Please design the part that holds a bearing's inner ring up against a robot's rotary carrier, from below.

Datum is the turning axis and the bearing's lower face; angles are seen from above. The inner ring is Ø110 inside and Ø118 outside, and the fixed outer ring starts just beyond. The carrier's face ends 0.2 mm above datum. It has six M3 threads on a 50.5 mm radius, at 45° and every 60° on, and an M5 thread at 0° on the same radius. The M5 screw's head is the travel stop: it bears on your part and strikes a padded pin with 120 N or more.

That fixed pin's top passes 3.5 mm below datum, on the same 50.5 mm radius. A cable cup of Ø86.2 hangs through the middle. A drive belt must pass through a Ø20 way centred 39.8 mm out at 135°. Yearly need: 400, for cleanroom use.

The stop pin decides the thickness. It sweeps 3.5 mm under the bearing on the same radius as the clamping screws, so I use 3 mm sheet, which leaves 0.5 mm, and countersink the six M3 screws from below. Ordinary heads would strike the pin. Only the M5 head may stand proud, and its hole is a plain Ø5.5.

The outside is Ø115.6: 2.8 mm of overlap on the inner ring, and 1.2 mm short of its outer edge, so the ring can't rub on the fixed half. The bore of Ø88 clears the cup by 0.9 mm all round. A Ø20 notch opens from the bore for the belt and leaves 8 mm of metal outside it.

Because the carrier ends 0.2 mm short, the screws draw the ring onto the bearing first. Stainless 304, laser-cut flat, needs no coating and gives the M5 head a hard seat.

The model, in build123d:

```python
"""Inner clamp ring. z = 0 is its lower face; the bearing's lower face, the brief's datum, is at z = 3."""

import math
from typing import NamedTuple
from build123d import *

STOP_R = 50.5
CLAMP_T = 3
INNER_CLAMP_D = 115.6
INNER_CLAMP_BORE = 88
BELT_WAY_D = 20
SCREW_R = 39.8
SCREW_ANGLE = 135
BLADE_THREAD = 2.85
PITCH = {2: 0.4, 2.5: 0.45, BLADE_THREAD: 0.635, 3: 0.5, 4: 0.7, 5: 0.8, 6: 1}
CLEARANCE = {2: (2.4, 4.5), 2.5: (2.9, 5), 3: (3.4, 6), 4: (4.5, 7.5), 5: (5.5, 10), 6: (6.6, 11)}
DOWN = (Align.CENTER, Align.CENTER, Align.MAX)
FLIP = Rot(180, 0, 0)


def polar(r, angle, about=(0, 0)):
    return about[0] + r * math.cos(math.radians(angle)), about[1] + r * math.sin(math.radians(angle))


def circle_of(r, angles, about=(0, 0)):
    return [polar(r, a, about) for a in angles]


def under(z, points):
    """Places on a face that looks down."""
    return [Pos(x, y, z) * FLIP for x, y in points]


class Holes(NamedTuple):
    """Like holes, each running down the z axis of its place."""
    at: list
    d: float
    depth: float
    kind: str = "drilled"  # or reamed, tapped
    through: bool = True
    head_d: float = 0  # a counterbore, or without head_depth a countersink
    head_depth: float = 0

    @property
    def core(self):
        """Diameter and depth of the drill."""
        if self.kind != "tapped":
            return self.d, self.depth
        return round((self.d - PITCH[self.d]) * 20) / 20, self.depth + (0 if self.through else 3 * PITCH[self.d])

    @property
    def seats(self):
        """Where the screws' heads bear."""
        return [at * Pos(0, 0, -self.head_depth) for at in self.at]


def clear(at, size, depth, bored=0):
    return Holes(at, CLEARANCE[size][0], depth, head_d=CLEARANCE[size][1] if bored else 0, head_depth=bored)


def sunk(at, size, depth):
    return Holes(at, CLEARANCE[size][0], depth, head_d=2.24 * size)  # ISO 10642


def drill(*patterns):
    """Cuts these holes into the part being built."""
    for holes in patterns:
        with Locations(*holes.at):
            Cylinder(holes.d / 2, holes.depth, align=DOWN, mode=Mode.SUBTRACT)
            if holes.kind == "tapped" and not holes.through:
                Cylinder(holes.core[0] / 2, holes.core[1], align=DOWN, mode=Mode.SUBTRACT)
            if holes.kind == "reamed" and not holes.through:
                Cylinder(holes.d / 2 - 0.1, holes.depth + 0.6, align=DOWN, mode=Mode.SUBTRACT)
            if holes.head_depth:
                Cylinder(holes.head_d / 2, holes.head_depth, align=DOWN, mode=Mode.SUBTRACT)
            elif holes.head_d:
                with Locations((0, 0, 0.1)):
                    Cone(holes.d / 2, holes.head_d / 2 + 0.1, (holes.head_d - holes.d) / 2 + 0.1, align=DOWN, mode=Mode.SUBTRACT)


def disc(d, at=(0, 0), bore=0):
    with BuildSketch() as shape, Locations(at):
        Circle(d / 2)
        if bore:
            Circle(bore / 2, mode=Mode.SUBTRACT)
    return shape.sketch


def layer(sketch, low, high, mode=Mode.ADD):
    """Adds the sketch to the part being built, from one height to another."""
    extrude(Pos(0, 0, low) * sketch, amount=high - low, dir=(0, 0, 1), mode=mode)


INNER_CLAMP_SCREWS = circle_of(STOP_R, range(45, 360, 60))
DOG_SCREW = [(STOP_R, 0)]
SCREW_AT = polar(SCREW_R, SCREW_ANGLE)
INNER_CLAMP = dict(screws=sunk(under(0, INNER_CLAMP_SCREWS), 3, CLAMP_T), dog=clear(under(0, DOG_SCREW), 5, CLAMP_T))


def inner_clamp_outline():
    """Notched from the bore, for the drive belt."""
    return disc(INNER_CLAMP_D, bore=INNER_CLAMP_BORE) - disc(BELT_WAY_D, SCREW_AT)


with BuildPart() as ring:
    layer(inner_clamp_outline(), 0, CLAMP_T)
    drill(*INNER_CLAMP.values())

result = ring.part
```
